The heated barrel of a pellet extruder hangs under an aluminium housing, with a 3 mm insulating plate between; this piece clamps it there. Take the barrel's axis and the collar's underside as datum. The barrel is 32 mm in diameter below the collar, with a fillet of 1.2 mm in the corner. The collar is 40 mm in diameter and 6 mm high, with two flats 34 mm apart that must keep it from turning. The housing has four M5 threads on a 42 mm square. Melt pressure pushes the barrel down with up to 3.1 kN. A sheet-metal shroud, 66 mm across inside and eight-sided, with four sides 40 mm wide and four slants of about 18 mm between them, is held by M4 screws at two opposite wide sides, 10 mm either side of the middle and 2 mm below the datum. The barrel runs at up to 485 °C. Forty a year are needed.

Next to a barrel at 485 °C, aluminium would go soft and plated steel would scale, so I use stainless 304. The outline and bore are laser-cut from 15 mm plate, and one pocket is milled.

The pocket is 34.2 mm wide for the collar's flats, which stops the barrel turning. It is only 5 mm deep, so the collar stands 1 mm proud. The screws therefore press the collar on the insulating plate, and the flange itself never touches it.

The bore is 34.5 mm, just wide enough to miss the 1.2 mm fillet. About 240 mm² of the collar still rests on the floor, so 3.1 kN gives 13 MPa, and 10 mm of steel lies under it. The pocket's 6 mm corners leave nearly 3 mm of wall to the four 5.5 mm screw holes.

The eight-sided edge touches the shroud at the two screwed sides and keeps 1 mm from the pair at right angles to them. Four blind M4 threads there hold it.

The part in build123d (millimetres):

```python
"""Barrel flange. Its underside is at z = 0, so the datum, the collar's underside, is at z = 10.

COLLAR_Z, FLANGE_Z and the shroud's heights count from the nozzle's tip."""

from build123d import *

BARREL_D = 32
FINE = 1.5
COLLAR_D = 40
COLLAR_Z = 301
COLLAR_FLATS = 34
FLANGE_Z, FLANGE_T, FLANGE_HOLES, OCTAGON, OCTAGON_FLAT = 291, 15, (42, 42), 66, 40
SHROUD_FOOT = 40
SHROUD_TOP = 304
SHROUD_RING_T = 10
SHROUD_SCREW_X = 10
SHROUD_SCREW_Z = (SHROUD_FOOT + SHROUD_RING_T / 2, SHROUD_TOP - SHROUD_RING_T / 2)
PITCH = {3: 0.5, 4: 0.7, 5: 0.8, 6: 1, 8: 1.25, 12: 1.75, 24: FINE}
REAM_STOCK = 0.2
REAM_RUN_OUT = 1.5
CLEAR = {3: 3.4, 4: 4.5, 5: 5.5, 6: 6.6, 8: 9}
X, Y, Z = Vector(1, 0, 0), Vector(0, 1, 0), Vector(0, 0, 1)
BOTH = (-1, 1)
UP = (Align.CENTER, Align.CENTER, Align.MIN)
CUT = Mode.SUBTRACT


def at(point, out=Z, along=None):
    """A place whose z points out of a face, and whose x runs along it."""
    return Location(Plane(Vector(point), along or (Y if abs(out.X) > 0.9 else X), out))


def grid(size, middle=(0, 0)):
    return [(middle[0] + a * size[0] / 2, middle[1] + b * size[1] / 2) for a in BOTH for b in BOTH]


def level(points, z, out=Z):
    return [at((x, y, z), out) for x, y in points]


def slab(x, y, z, r=0, mode=Mode.ADD):
    """A block between the given limits, with its upright edges rounded."""
    with BuildSketch(Plane.XY.offset(min(z)), mode=Mode.PRIVATE) as plan:
        with Locations((sum(x) / 2, sum(y) / 2)):
            RectangleRounded(abs(x[1] - x[0]), abs(y[1] - y[0]), r) if r else Rectangle(abs(x[1] - x[0]), abs(y[1] - y[0]))
    extrude(plan.sketch, abs(z[1] - z[0]), mode=mode)


def span(size, middle=0):
    return (middle - size / 2, middle + size / 2)


def disc(d, z, middle=(0, 0), mode=Mode.ADD):
    with Locations((*middle, min(z))):
        Cylinder(d / 2, abs(z[1] - z[0]), align=UP, mode=mode)


def prism(points, z, r=0, mode=Mode.ADD):
    """An outline (x, y, or x, y, corner radius) drawn up between two heights."""
    with BuildSketch(Plane.XY.offset(z[0]), mode=Mode.PRIVATE) as plan:
        Polygon(*[p[:2] for p in points], align=None)
        for p in points:
            if radius := p[2] if len(p) > 2 else r:
                fillet(plan.vertices().sort_by_distance((*p[:2], 0))[0], radius)
    extrude(plan.sketch, z[1] - z[0], dir=Z, mode=mode)


def hole(spots, d, depth, tap=False, blind=False, sink=0, head=None, ream=False):
    """Drilled holes. sink: a countersink's diameter; head: a counterbore's diameter and depth."""
    core, deep = (d - PITCH[d], depth + 3 * PITCH[d]) if tap else (round(d - REAM_STOCK, 1), depth + REAM_RUN_OUT) if ream else (d, depth)
    mouth = [(sink / 2, 0), (d / 2, (d - sink) / 2)] if sink else [(head[0] / 2, 0), (head[0] / 2, -head[1]), (d / 2, -head[1])] if head else [(d / 2, 0)]
    floor = [*([(core / 2, -depth), (core / 2, -deep)] if tap or ream else []), (0, -deep - 0.3 * core)] if blind else [(0, -depth)]
    with BuildPart(mode=Mode.PRIVATE) as drill:
        turned([(0, 0), *mouth, (d / 2, -depth), *floor])
    with Locations(*spots):
        add(drill.part, mode=CUT)


def turned(profile, mode=Mode.ADD):
    """A profile (radius, z) revolved about z."""
    with BuildSketch(Plane.XZ, mode=Mode.PRIVATE) as half:
        Polygon(*profile, align=None)
    revolve(half.sketch, Axis.Z, mode=mode)


def octagon(less=0):
    a, b = OCTAGON / 2, OCTAGON_FLAT / 2 - less
    return [(a - less, -b), (a - less, b), (b, a), (-b, a), (less - a, b), (less - a, -b), (-b, -a), (b, -a)]


def shroud_screws(z):
    return [at((x, s * OCTAGON / 2, z), Y * s) for x in span(2 * SHROUD_SCREW_X) for s in BOTH]


with BuildPart() as flange:
    prism(octagon(1), (0, FLANGE_T), 3)
    disc(BARREL_D + 2.5, (0, FLANGE_T), mode=CUT)
    slab(span(COLLAR_D + 2), span(COLLAR_FLATS + 0.2), (COLLAR_Z - FLANGE_Z, FLANGE_T), 6, CUT)
    hole(level(grid(FLANGE_HOLES), FLANGE_T), CLEAR[5], FLANGE_T)
    hole(shroud_screws(SHROUD_SCREW_Z[1] - FLANGE_Z), 4, 7, tap=True, blind=True)

result = flange.part
```
